Where the flat lead leaves a small servo, it needs protection from the case's sharp edge, a barrier to dust, and relief for its solder joints.

Datum: the outer face of the case's end wall, x inward.
- Lead: three round cores of 1.2 mm side by side.
- Notch in the wall: 5.2 mm wide, 2.2 mm high, wall 0.9 mm thick.
- Behind the wall, a bay 7 mm wide and 2.2 mm high, its corners rounded to a radius of 1.1 mm in plan. The circuit board begins at x = 4.2 mm.
- Notch and bay are open below until a flat cover is screwed on, which closes both.
- The lead is tugged and shaken in every direction, outdoors, up to 40 °C ambient beside a warm motor.
- The piece is threaded on the lead before soldering.

Annual need: 3,000.

The closing cover can do the clamping, so the part only has to be soft and slightly too tall. Neck and flange are moulded 2.5 mm high for a 2.2 mm space. Closing the cover squeezes them by 0.3 mm, which grips the cores and fills the notch against dust.

Silicone stays soft in the cold and stands the motor's warmth. A slide in the mould forms the slot for the lead, 3.6 x 1.2 mm, which just encloses the three cores.

The neck fills the 5.2 mm notch. Inside, a flange 7 mm wide and 1.3 mm thick stops the piece being pulled out, and it ends 2 mm short of the board. Outside, a body 6.4 x 2.8 mm stops it being pushed in. This body runs 3.3 mm along the lead, so the cores bend over rubber and not over the metal edge. It tapers by 2 degrees a side and carries a small pip on top.

The part in build123d (millimetres):

```python
"""Grommet."""

from build123d import *

LENGTH = 35
SMALL_LEAD_IN = 0.2
TRAY_R = 1.1
TRAY_DEPTH = 2.2
BAY_X, BAY_Y = 16.6, 3.5  # room for the grommet's flange
WIRE_D = 1.2
GROMMET_L, GROMMET_W, GROMMET_H, GROMMET_R, GROMMET_TAPER = 3.3, 6.4, 2.8, 0.5, 2
PIP_D, PIP_H = 1.6, 0.15
NECK_W, NECK_SQUEEZE, FLANGE_L = 5.2, 0.3, 1.1
BASE = (Align.CENTER, Align.CENTER, Align.MIN)

neck_l = LENGTH / 2 - BAY_X
with BuildPart() as grommet:  # the case's end face lies at x = 0
    with BuildSketch(Plane.YZ):
        RectangleRounded(GROMMET_W, GROMMET_H, GROMMET_R)
    extrude(amount=-GROMMET_L, taper=GROMMET_TAPER)
    fillet(grommet.faces().sort_by(Axis.X)[0].edges(), GROMMET_R / 2)
    with Locations((-GROMMET_L / 2, 0)):
        Cylinder(PIP_D / 2, GROMMET_H / 2 + PIP_H, align=BASE)

    # Neck and flange, drawn free: the bottom cover squeezes them onto the lead, which relieves the solder joints
    with BuildSketch():
        with Locations((neck_l + TRAY_R * 1.5, 0)):
            RectangleRounded(3 * TRAY_R, 2 * BAY_Y, TRAY_R)
        split(bisect_by=Plane.YZ.offset(neck_l + FLANGE_L + SMALL_LEAD_IN), keep=Keep.BOTTOM)
        Rectangle(neck_l + FLANGE_L, NECK_W, align=(Align.MIN, Align.CENTER))
    extrude(amount=(TRAY_DEPTH + NECK_SQUEEZE) / 2, both=True)
    with BuildSketch(Plane.YZ):
        SlotOverall(3 * WIRE_D, WIRE_D)
    extrude(amount=GROMMET_L, both=True, mode=Mode.SUBTRACT)

result = grommet.part
```
